Four of these hold the two plates of a small FPV aircraft exactly 25 mm apart. An M2 screw comes in at each end: 5.5 mm of thread from below, and 4.2 to 4.5 mm from above.

They have a second job. Printed holders for the camera, receiver and satellite module slide down the posts and grip them, with up to about 20 N of push along the post. The holders will be bored to suit your diameter, but they need it constant and smooth over the full length. The upper plate is only 6 mm wide where it meets a post. The roof and what hangs on it weigh about 15 g, so flight loads are under 1 N. The screws come out at every repair, so the threads must last. Quantity is 600 a year.

The holders need a plain round rail, so I start from centreless-ground 7075-T6 bar, 4 mm across, and don't turn its outside. That puts 1 mm of wall round an M2 thread and stays within the 6 mm width of the plate above.

Each piece is sawn, then faced to 25 mm in a collet, which keeps the ends square to the bar. Both ends are drilled 8 mm deep and tapped for 6.5 mm. The longest screw enters 5.5 mm, so it clamps before it runs out of thread, and 9 mm in the middle stays solid. A 0.2 mm chamfer on the rims takes off the burr and helps a holder start down the post. The hard alloy stands up better to repeated screwing than a soft free-cutting one would.

The part in build123d (millimetres):

```python
"""Post."""

from build123d import *

ON_FLOOR = (Align.CENTER, Align.CENTER, Align.MIN)
HANGING = (Align.CENTER, Align.CENTER, Align.MAX)
M2 = 2.0
M2_PILOT = 1.6
POST_D, POST_L, POST_CHAMFER = 4.0, 25.0, 0.2
POST_THREAD, POST_DRILL = 6.5, 8.0

with BuildPart() as post:
    Cylinder(POST_D / 2, POST_L, align=ON_FLOOR)
    chamfer(post.edges().filter_by(GeomType.CIRCLE), POST_CHAMFER)
    for end in (Plane.XY.offset(POST_L), Plane(origin=(0, 0, 0), z_dir=(0, 0, -1))):
        with Locations(end):  # tapped M2 at both ends
            Cylinder(M2 / 2, POST_THREAD, align=HANGING, mode=Mode.SUBTRACT)
            Cylinder(M2_PILOT / 2, POST_DRILL, align=HANGING, mode=Mode.SUBTRACT)

result = post.part
```
